- Purpose: a fixed partition between the iris leaves and the shutter blades of a lens. It holds the leaves' pivots.
- Datum: optical axis, angle zero at the first leaf pivot; heights from the ledge that carries the plate.
- Ledge: 25.3 to 26.5 mm radius. The blades start 0.82 mm above it. Light path 24 mm across.
- Seven leaf pivots, 0.95 mm, at 22.5 mm radius, equally spaced; they end 0.32 to 0.74 mm above the ledge.
- Three M1.6 screws at 26.65 mm radius, at 10, 130 and 250°, in 3 mm round recesses of the ledge's wall.
- Three other M1.6 screws pass at 26.9 mm radius, at 65, 185 and 305°.
- From above, 1 mm pins dip 0.45 mm below the plane 0.8 mm over the ledge: five fixed at 20.2 mm radius, at 26° + 72° steps; five at 18 mm radius, each sweeping from 2.6° before to 3.2° after those angles.
- Dry; must not reflect light. 1,000 a year.

This plate has to take pins from both sides without letting either set touch the other's foils. At 0.8 mm thick it covers the longest leaf pivot, which ends at 0.74 mm, and stays 0.02 mm below the blades.

It is laser cut from DC01 steel and blackened. The leaf pivots get close 1 mm holes, because they place the leaves. The blade pins are located elsewhere, so they only need room: 1.4 mm holes and short straight slots of the same width. The web between a hole and its slot is 0.8 mm, as wide as the sheet is thick.

The rim, at 26.4 mm radius, rests on the ledge. Three round ears of 1.4 mm radius reach into the recesses and carry the screw holes. Three shallow notches let the other screws pass.

The model, in OpenSCAD:

```openscad
// Iris plate.

$fn = 96;
RIM_FN = 288;

AXIS = [0, 0];

function at(r, angle, centre = AXIS) = centre + r * [cos(angle), sin(angle)];
function heading(a, b) = atan2(b[1] - a[1], b[0] - a[0]);
function swung(point, angle, pivot = AXIS) =
    at(norm(point - pivot), heading(pivot, point) + angle, pivot);

SHEET = 0.8;
PIN = 1;
CLEAR = 1.8;
CASE_R = 29.5;
BORE_R = 12.5;
CASE_SCREWS = [for (k = [0:2]) at(26.9, 65 + 120 * k)];
SEAT_R = 26.5;
EAR_D = 3;
IRIS_SCREWS = [for (k = [0:2]) at(26.65, 10 + 120 * k)];
LEAVES = 7;
LEAF_PIVOT = at(22.5, 0);
BLADES = 5;
BLADE_PIVOT = at(20.2, 0);
BLADE_PIN_R = 18;
BLADE_SWING = 41;
BLADE_A = 26;
BLADE_TURN = 2 * asin(BLADE_PIVOT[0] * sin(BLADE_SWING / 2) / BLADE_PIN_R) - BLADE_SWING;
BLADE_ANGLES = [for (k = [0:BLADES - 1]) BLADE_A + k * 360 / BLADES];
OVERRUN = 0.6;
PIN_ROOM = 1.4;

// Two discs joined by their tangents.
module link(a, b, d) {
    hull()
        for (p = [a, b])
            translate(p) circle(d = d);
}

RING_PINS = [for (a = BLADE_ANGLES) at(BLADE_PIN_R, a - BLADE_TURN / 2)];

module plate() {
    linear_extrude(SHEET)
        difference() {
            union() {
                circle(SEAT_R - 0.1, $fn = RIM_FN);
                for (screw = IRIS_SCREWS)
                    translate(screw) circle(EAR_D / 2 - 0.1);
            }
            circle(BORE_R, $fn = RIM_FN);

            for (screw = IRIS_SCREWS)
                translate(screw) circle(d = CLEAR);
            for (k = [0:LEAVES - 1])
                translate(swung(LEAF_PIVOT, k * 360 / LEAVES)) circle(d = PIN);
            // the blades' pivots dip into these, their drive pins into the slots cut below
            for (a = BLADE_ANGLES)
                translate(swung(BLADE_PIVOT, a)) circle(d = PIN_ROOM);

            for (pin = RING_PINS)
                link(pin, swung(pin, BLADE_TURN + OVERRUN), PIN_ROOM);
            for (screw = CASE_SCREWS)
                link(screw, at(CASE_R, heading(AXIS, screw)), CLEAR);
        }
}

plate();
```
